- A dummy instrument at the front of a toy rover: an open-topped tube on a foot with windows. It does nothing but look right.
- It stands on a flat lobe of the deck, 5.6 mm in radius. Datum: the lobe's top and the socket's axis.
- Socket: 3.6 mm in diameter, 3.3 mm deep, with a flat 1.3 mm from its axis that sets the direction.
- Overhead, the camera head can sweep as low as 21 mm.
- Folding panels swing past 4.9 mm from the axis.
- Children will pull at it; it must not come off in the hand.
- Dry indoor play, 60,000 a year.

Camera and panels leave a column 21 mm high and 4.9 mm in radius. The tube is 17 mm high and 3.1 mm in radius, on a foot of 4.3 mm, so both pass it freely.

It is ABS, because that bonds to an ABS deck with solvent cement, and a cemented peg has no catch for a child to work loose. The peg is 3.4 mm in diameter and 2.7 mm long. It leaves 0.6 mm at the bottom of the socket, where the stub of a clipped gate can hide. Its flat turns the windows the right way.

The 4.2 mm bore is blind and leaves a wall of about 1 mm. In the foot, two windows open onto a thin stem, and the two between them are blind. The mould parts through the tube's axis, so its halves form two windows; side cores form the other two and the bore. Three side cores are much for a dummy, but they give the open tube in one piece.

The part in build123d (millimetres):

```python
"""Sensor tube. Open tube on a flared foot, which has four windows round a stem."""

from build123d import *

DRAFT = 0.7
SLIP = 0.2  # on the diameter, for journals and for pegs that locate or are cemented
PEG_D = 3.6
PEG_L = 2.7
PEG_FLAT = 1.3
TUBE_R = 3.1
TUBE_BORE = 2.1
TUBE_H = 17
TUBE_FOOT_R = 4.3
TUBE_NECK = 4.6
TUBE_WINDOW, TUBE_WINDOW_H, TUBE_STEM, TUBE_PANE = (3, 2.2), 2.6, 1.1, 2.5
LOW = (Align.CENTER, Align.CENTER, Align.MIN)


def mirrored(points):
    """A half outline and its image across the Y axis, as one loop."""
    return [*points, *[(-x, y) for x, y in reversed(points) if x]]


def outline(points, plane=Plane.XY):
    with BuildSketch(plane) as sketch:
        with BuildLine():
            Polyline(*points, close=True)
        make_face()
    return sketch.sketch


def spun(points, axis=Axis.Y):
    """A solid of revolution from (radius, height) points, about Y or Z."""
    with BuildPart() as solid:
        revolve(outline(points, Plane.XY if axis == Axis.Y else Plane.XZ), axis=axis)
    return solid.part


def prism(points, plane, width):
    """An outline drawn out equally to both sides of its plane."""
    with BuildPart() as solid:
        extrude(outline(points, plane), amount=width / 2, both=True)
    return solid.part


def pad(width, length, z0, z1, at=(0, 0), corner=0, lean=DRAFT):
    """A rectangular block that tapers from z0 toward z1."""
    root = Plane((*at, z0), x_dir=(1, 0, 0), z_dir=(0, 0, z1 - z0))
    with BuildPart() as solid:
        with BuildSketch(root):
            RectangleRounded(width, length, corner) if corner else Rectangle(width, length)
        extrude(amount=abs(z1 - z0))
        if lean:
            draft(solid.faces().sort_by(Axis.Z)[1:-1], root, lean)
    return solid.part


def keyed_peg(d, length, flat):
    """Peg below Y = 0 for a socket of d, with a lead-in and a flat toward +Z."""
    r = (d - SLIP) / 2
    with BuildPart() as peg:
        add(spun([(0, 0), (r, 0), (r, 0.4 - length), (r - 0.4, -length), (0, -length)]))
        with Locations((0, 0, flat - SLIP / 2)):
            Box(10, 20, 2, align=LOW, mode=Mode.SUBTRACT)
    return peg.part


def tube_bore():
    return spun([(0, TUBE_H), (TUBE_BORE + 0.2, TUBE_H), (TUBE_BORE, TUBE_H - 0.3), (TUBE_BORE - 0.14, TUBE_NECK + 2), (0, TUBE_NECK + 2)])


def tube_window(turn, floor):
    """A window in the tube's foot, from outside in to floor; it faces +Z before its turn."""
    return pad(TUBE_WINDOW[0], TUBE_WINDOW[1], TUBE_FOOT_R, floor, (0, TUBE_WINDOW_H), 0.3, 1).rotate(Axis.Y, turn)


with BuildPart() as tube:
    add(spun([(0, 0), (TUBE_FOOT_R, 0), (TUBE_FOOT_R, 0.9), (TUBE_R + 0.4, 1.5), (TUBE_R - 0.1, TUBE_NECK), (TUBE_R - 0.7, TUBE_NECK), (TUBE_R - 0.7, TUBE_NECK + 0.9),
              (TUBE_R, TUBE_NECK + 1.2), (TUBE_R, TUBE_H - 0.2), (TUBE_R + 0.05, TUBE_H), (0, TUBE_H)]))
    add(keyed_peg(PEG_D, PEG_L, PEG_FLAT))
    add(tube_bore(), mode=Mode.SUBTRACT)
    add([tube_window(turn, 0) for turn in (0, 180)], mode=Mode.SUBTRACT)
    add([tube_window(turn, TUBE_PANE) for turn in (-90, 90)], mode=Mode.SUBTRACT)
    add(prism(mirrored([(TUBE_STEM / 2 - 0.1, -2), (TUBE_STEM / 2, 0), (TUBE_STEM / 2 - 0.1, 2)]), Plane.XZ.offset(-TUBE_WINDOW_H), TUBE_WINDOW[1] + 0.4))

result = tube.part
```
